- Holds a motor's front bearing in its hub against 200 N of thrust toward the motor's inside.
- Datum: shaft axis and hub end face. The bearing's outer ring is 40 mm across, stands 0.2 mm proud of the hub, and may be touched outside 34 mm diameter only.
- A 22.2 mm shaft turns through the middle.
- One M8 screw comes through the hub casting from outside, 28 mm from the axis. The boss round it is 14 mm across and level with the hub.
- Opposite, also at 28 mm, stands a cast peg 3.5 to 3.7 mm thick and 3.4 mm high.
- The screw is driven from outside. By then the rotor stands 45 mm behind the hub, and only a gap of about 31 mm at the casting's rim leads in.
- 20,000 a year.

A loose nut would be awkward to hold through that gap, so the plate carries the thread itself. I pierce and blank it from 3.42 mm DC01 in a progressive die and draw up a collar 3.2 mm high round the screw hole. That gives M8 6.6 mm of thread, where the bare sheet would give about half.

The 34 mm opening clears the shaft and leaves the plate bearing only on the outer ring. A 4 mm hole drops over the peg, which stops the plate turning while the screw is driven. The outline, 78 × 48 mm, leaves 7 mm of metal beside the opening.

With one screw the plate works like a machine clamp: it bridges from the proud bearing to the boss's far edge. 200 N at the opening's edge, 11 mm from the screw, gives 2,200 N mm. Across the threaded hole that is about 60 MPa. The screw's clamping adds to it, so its torque must be set by test. The price is that the bearing is nipped on one side only.

The part in CadQuery (millimetres):

```python
"""Bearing retainer. Z = 0 is its face on the bearing, 0.2 mm behind the hub's end face; Z points into the motor."""

import cadquery as cq

M8 = (8, 1.25, 6.8)
HUB_R = 24
SHOULDER_R = 17
LOCK_R = 28
RETAINER_T = 3.42
RETAINER_R = LOCK_R + 11
RETAINER_COLLAR = 3.2
PEG_R = 2

RETAINER = [(RETAINER_R, -6), (RETAINER_R, 6), (12, HUB_R), (-12, HUB_R), (-RETAINER_R, 6), (-RETAINER_R, -6), (-12, -HUB_R), (12, -HUB_R)]

plate = (
    cq.Workplane("XY")
    .polyline(RETAINER)
    .close()
    .extrude(RETAINER_T)
    .edges("|Z and (>X or <X)")
    .fillet(4)
    .edges("|Z and (>Y or <Y)")
    .fillet(12)
)
collar = (
    cq.Workplane("XY", origin=(LOCK_R, 0, RETAINER_T))
    .circle((M8[0] + RETAINER_T) / 2)
    .extrude(RETAINER_COLLAR)
)
plate = plate.union(collar)

for x, radius in ((0, SHOULDER_R), (LOCK_R, M8[0] / 2), (-LOCK_R, PEG_R)):
    plate = plate.cut(
        cq.Workplane("XY", origin=(x, 0, -1))
        .circle(radius)
        .extrude(RETAINER_T + RETAINER_COLLAR + 2)
    )

result = plate
```
